This plate closes the drive end of a router's screw slide and takes the screw's thrust: 2,200 N, and 7 kN when a buffer strikes its inner face round the screw (21 to 28 mm diameter). 200 a year.

Datum: middle of the body's base, on its end face. The body is 225 x 75 mm, with M6 threads at (±37, 6), (±37, 69), (±75, 12.4) and (±105.5, 54.2). Four 12 h6 rails stand out 4.9 mm at (±49, 28) and (±101, 28). Two 26 x 8 bearings sit at (-75, 49), 2 to 18 mm out. An M30 x 1 ring, 5 mm of thread and a 2 mm nose, clamps them, flush at 25 mm, where the motor bracket seats on four M5 on a 47.2 mm square. Repeat all this at (75, 49) as a spare. Leads need 10 mm holes at (±57, 15) and (±93, 15); three take grommets, and the motor bracket covers the one at (-93, 15). Two M3 switch screws at (-53.5, 52) and (-53.5, 63) need 0.75 mm of adjustment and 10.5 mm of grip. The carriage, 77.7 mm up, can overrun the face by 2 mm.

Bearings, ring and bracket face fix the thickness at 25 mm. I mill it from 6061, with bearing seat, ring thread and bracket holes in one set-up so that they stay square to each other. The ring's thread ends in a relief groove, so its nose always reaches the bearing. Behind the bearings a 2 mm shoulder remains; 7 kN shears it at 7,000/(π x 26 x 2) = 43 MPa.

The upper M5 holes lie 72.6 mm up and would break out of a 75 mm plate, so this one is 79.5 mm high. Its top slopes down to the body at 45 degrees, which lets the carriage overrun. The M5 holes are blind and stop 5 mm above the rail seats.

The two rails beside the screw locate the plate in 12.03 mm seats; the others get 12.5 mm. All seats are 5.6 mm deep, so the plate always rests on the body. The lowest and outermost counterbores would leave walls of 0.5 and 1.5 mm, so I open them to the edge.

The part in build123d (millimetres):

```python
"""Drive plate."""

from build123d import *

PITCH = {2: 0.4, 3: 0.5, 4: 0.7, 5: 0.8, 6: 1, 8: 1.25}  # metric coarse
CORE = {2: 1.6, 3: 2.5, 4: 3.3, 5: 4.2, 6: 5, 8: 6.8}  # tap drills
CLEAR = {3: 3.4, 4: 4.5, 5: 5.5, 6: 6.6}  # clearance holes
SINK = {3: 6, 4: 8, 5: 9.5, 6: 11}  # counterbores
BLIND = {3: 7.5, 4: 10, 5: 12}  # depths of blind threads
EDGE = 0.5
BODY_W = 225
BODY_H = 75
BODY_CHAMFER = 4
LINE = 75  # the two guide lines, from the middle
SCREW_H = 49  # the ball screw above the base
RAIL_OUT = 5  # the rails stand out of the body, and are the dowels of both end plates
RAIL_D = 12
RAIL_OFF = 26
RAIL_H = 28
PORTS = [(37, 69, 215), (37, 6, 145), (LINE, 12.4, 90), (105.5, 54.2, 200)]  # the body's M6 threads: across, height; the third number is not used here
DRIVE_T = 25
DRIVE_H = 79.5
END_CHAMFER = 2  # on the base edge
RAIL_SEAT, RAIL_ROOM = RAIL_D + 0.03, RAIL_D + 0.5  # the two rails beside the screw locate a plate, the other two have room
RAIL_SEAT_DEPTH = RAIL_OUT + 0.6  # a plate seats on the body, never on the rails' ends
MOTOR_SQUARE = 47.2
LEAD_HOLE_D, LEAD_HOLE_OFF, LEAD_HOLE_H = 10, 18, 15
DRIVE_SINK = 7
BEARING_D = 26
SHOULDER_T, SHOULDER_BORE = 2, 21  # behind the bearings, where the buffers land
RING_D = 30
RING_T = 5
RING_THREAD = RING_T - EDGE
RELIEF_D, RELIEF_W = RING_D + 0.4, 4  # the ring's thread runs out into a groove, so that its nose always seats
ARM_SCREW_OFF = 21.5
ARM_SCREW_H = (52, 63)
ARM_HOLE, ARM_SINK_D, ARM_GRIP = 4.5, 9.5, 10.5  # the switch bracket's screws come from outside, and set it by 0.75 mm each way in the finished slide
TOP = (Align.CENTER, Align.CENTER, Align.MAX)


def bore(d, depth):
    """A hole down from each current location."""
    Cylinder(d / 2, depth, align=TOP, mode=Mode.SUBTRACT)


def tapped(d, depth=None):
    """A blind thread, drilled three pitches deeper."""
    depth = depth or BLIND[d]
    bore(d, depth)
    bore(CORE[d], depth + 3 * PITCH[d])


def sunk(d, sink, through):
    """A counterbored clearance hole."""
    bore(SINK[d], sink)
    bore(CLEAR[d], through)


def seat(d, depth):
    """A bore with a lead-in."""
    bore(d, depth)
    Cone(d / 2, d / 2 + EDGE, EDGE, align=TOP, mode=Mode.SUBTRACT)


def on_top(points, z):
    return [(x, y, z) for x, y in points]


def from_below(points, z):
    return [Location((x, y, z), (180, 0, 0)) for x, y in points]


PORT_POINTS = [(side * x, h) for x, h, _ in PORTS for side in (1, -1)]
OPEN_PORTS = list(zip(PORT_POINTS[2:4] + PORT_POINTS[6:], [(0, -1), (0, -1), (1, 0), (-1, 0)]))  # counterbores that open to the base and the sides
SCREW_POINTS = [(-LINE, SCREW_H), (LINE, SCREW_H)]  # the first carries the screw, the second is spare
MOTOR_POINTS = [(x + i * MOTOR_SQUARE / 2, h + j * MOTOR_SQUARE / 2) for x, h in SCREW_POINTS for i in (1, -1) for j in (1, -1)]
LEAD_POINTS = [(x + side * LEAD_HOLE_OFF, LEAD_HOLE_H) for x, _ in SCREW_POINTS for side in (1, -1)]
RAIL_POINTS = [(line + side * RAIL_OFF, RAIL_H) for line in (-LINE, LINE) for side in (1, -1)]
HOME_ARM_POINTS = [(-LINE + ARM_SCREW_OFF, h) for h in ARM_SCREW_H]


def end_outline(height):
    with BuildSketch() as shape:
        Rectangle(BODY_W, height, align=(Align.CENTER, Align.MIN))
        chamfer(shape.vertices(), BODY_CHAMFER)
    return shape.sketch


def ring_seat(d, depth):
    """A seat behind the thread for a lock ring and the thread's relief."""
    bore(RING_D, RING_THREAD)
    with Locations((0, 0, -RING_THREAD)):
        bore(RELIEF_D, RELIEF_W)
    with Locations((0, 0, -RING_THREAD - RELIEF_W)):
        seat(d, depth - RING_THREAD - RELIEF_W)


def rail_seats(face):
    """On the inner face of an end plate, which face() finds."""
    for d, points in ((RAIL_SEAT, RAIL_POINTS[:2]), (RAIL_ROOM, RAIL_POINTS[2:])):
        with Locations(*face(points, 0)):
            seat(d, RAIL_SEAT_DEPTH)


def arm_holes(thickness):
    bore(ARM_SINK_D, thickness - ARM_GRIP)
    bore(ARM_HOLE, thickness)


half = BODY_W / 2
with BuildPart() as plate:
    extrude(end_outline(DRIVE_H), DRIVE_T)
    chamfer(plate.faces().sort_by(Axis.Z)[-1].edges(), EDGE)
    with BuildSketch(Plane.YZ):  # its top slopes down to the body, and its base edge is chamfered
        Polygon((BODY_H, 0), (DRIVE_H, 0), (DRIVE_H, DRIVE_H - BODY_H), align=None)
        Polygon((0, DRIVE_T - END_CHAMFER), (END_CHAMFER, DRIVE_T), (0, DRIVE_T), align=None)
    extrude(amount=BODY_W, both=True, mode=Mode.SUBTRACT)
    with BuildSketch(Plane.XZ):  # so are its sides
        Polygon((half, DRIVE_T - BODY_CHAMFER), (half, DRIVE_T), (half - BODY_CHAMFER, DRIVE_T), align=None)
        mirror(about=Plane.YZ)
    extrude(amount=DRIVE_H, both=True, mode=Mode.SUBTRACT)
    with Locations(*on_top(PORT_POINTS, DRIVE_T)):
        sunk(6, DRIVE_SINK, DRIVE_T)
    with Locations(*[(x + dx * SINK[6] / 2, h + dh * SINK[6] / 2, DRIVE_T) for (x, h), (dx, dh) in OPEN_PORTS]):
        Box(SINK[6], SINK[6], DRIVE_SINK, align=TOP, mode=Mode.SUBTRACT)
    with Locations(*on_top(SCREW_POINTS, DRIVE_T)):
        ring_seat(BEARING_D, DRIVE_T - SHOULDER_T)
        bore(SHOULDER_BORE, DRIVE_T)
    with Locations(*on_top(MOTOR_POINTS, DRIVE_T)):
        tapped(5)
    with Locations(*on_top(LEAD_POINTS, DRIVE_T)):
        bore(LEAD_HOLE_D, DRIVE_T)
    with Locations(*on_top(HOME_ARM_POINTS, DRIVE_T)):
        arm_holes(DRIVE_T)
    rail_seats(from_below)

result = plate.part
```
